A 9 kg bench instrument is carried by one hand, and I need its handle: 2,000 a year, used indoors.

It stands on the flat top of the case, centred over two M5 screws 104 mm apart that come up from below. They are backed by a stiff bar under the sheet and reach 9 mm above the top. Take the middle of the line between them as datum.

The design load is 360 N straight up at the middle of the grip, four times the filled weight. A hand needs at least 85 mm of width and 25 mm of height under the grip. A filler cap begins 53 mm behind the datum and must stay free to turn. The handle may rise 80 mm above the top. No sharp edge may press on the fingers.

I mould it in nylon with 30% glass: one part with rounded rims, light and warm to the hand. It is 132 mm long, 25 mm wide and 41 mm high, with an opening of 91 × 29 mm for the fingers.

A solid grip would sink and cool slowly, so legs and grip are cored from below to 3 mm walls. The grip becomes a channel 12 mm high, open underneath.

Taken as a simple beam between the legs, it sees 360 × 91 / 4 = 8.2 N·m. With a section modulus of about 165 mm³ at the lower rims, that is 50 MPa, in compression. Conditioned material stands roughly 100 MPa.

Each leg holds an 11 mm boss with a blind hole for a brass M5 insert, so the thread is metal and the top skin stays closed. Sides lean 2.5° to leave the mould. The fingers bear on the grip's lower rims, on either side of the open channel. Rounding their outer edges alone would leave the inner ones square, and they would press on the fingers. So both edges of each 3 mm rim have a radius of 1.4 mm; two of these take 2.8 mm, about all there is. The outer rounding runs on round the corners and down the legs. The inner one runs into the corners, where the channel's ends meet the legs at a blunt 165°.

CAD program (FreeCAD, mm):

```python
"""Handle."""

import FreeCAD as App
import Part
from FreeCAD import Vector
from math import radians, tan

WALL = 3
HANDLE_H = 41
HANDLE_OUT = 66
HANDLE_IN = 45.5
HANDLE_W = 25
GRIP_H = 12
RIM_R = 1.4
HANDLE_BOLT = 52
HANDLE_BOSS = 11


def prism(points, reach):
    """A polygon extruded by reach to both sides."""
    face = Part.Face(Part.makePolygon(points + [points[0]]))
    return face.translated(reach * -1).extrude(reach * 2)


def arch(foot, shoulder, top, radius):
    """A trapezoid block across the handle with its upper corners rounded."""
    block = prism(
        [Vector(-foot, 0, 0), Vector(foot, 0, 0), Vector(shoulder, 0, top), Vector(-shoulder, 0, top)],
        Vector(0, 2 * HANDLE_W, 0),
    )
    corners = [e for e in block.Edges if abs(e.CenterOfMass.y) < 0.01 and e.CenterOfMass.z > top - 0.01]
    return block.makeFillet(radius, corners)


def handle_form(inset):
    """The handle's outside with the grip's opening filled."""
    foot, top, half = HANDLE_OUT - inset, HANDLE_H - inset, HANDLE_W / 2 - inset
    lean, draft = top * tan(radians(8)), (top + 1) * tan(radians(2.5))
    sides = prism(
        [
            Vector(0, -half, 0),
            Vector(0, half, 0),
            Vector(0, half - draft, top + 1),
            Vector(0, draft - half, top + 1),
        ],
        Vector(2 * HANDLE_OUT, 0, 0),
    )
    form = arch(foot, foot - lean, top, 16 - inset).common(sides)
    rims = [e for e in form.Edges if abs(e.CenterOfMass.y) > 1 and e.CenterOfMass.z > 1]
    return form.makeFillet(5.5 - inset, rims)


def handle_opening(inset):
    """The room under the grip, or one that lies inset within it."""
    return arch(HANDLE_IN - inset, HANDLE_IN - 0.5 - inset, HANDLE_H - GRIP_H - inset, 5)


def round_rims(shape):
    """Rounds the long edges under the grip; each fillet follows its edge round the corners and down the legs."""
    rims = [
        e
        for e in shape.Edges
        if abs(e.CenterOfMass.x) < 0.01
        and abs(e.CenterOfMass.y) < HANDLE_W
        and abs(e.CenterOfMass.z - HANDLE_H + GRIP_H) < 0.1
    ]
    return shape.makeFillet(RIM_R, rims)


# cored from below round the legs' inner walls and bosses
# the core takes in the opening, 0.02 clear of its faces, so that the channel's mouth flares to round the rims' inner edges
core = round_rims(handle_form(WALL).fuse(handle_opening(0.02)).removeSplitter())
wall = prism(
    [
        Vector(HANDLE_IN - 0.3, 0, 0),
        Vector(HANDLE_IN + WALL, 0, 0),
        Vector(HANDLE_IN + WALL + 0.5, 0, HANDLE_H),
        Vector(HANDLE_IN - 0.8, 0, HANDLE_H),
    ],
    Vector(0, HANDLE_W, 0),
)
core = core.cut(wall).cut(wall.mirror(Vector(0, 0, 0), Vector(1, 0, 0)))
for x in (-HANDLE_BOLT, HANDLE_BOLT):
    core = core.cut(Part.makeCone(HANDLE_BOSS / 2, HANDLE_BOSS / 2 + 0.45, HANDLE_H, Vector(x, 0, 0)))

# the rims' outer edges are rounded before the core is cut
part = round_rims(handle_form(0).cut(handle_opening(0))).cut(core)

# blind holes for the inserts, cored up to the skin
skin = handle_form(2)
for x in (-HANDLE_BOLT, HANDLE_BOLT):
    part = part.cut(Part.makeCone(3, 2.62, HANDLE_H, Vector(x, 0, 0)).common(skin))

result = part.removeSplitter()
Part.show(result)
```
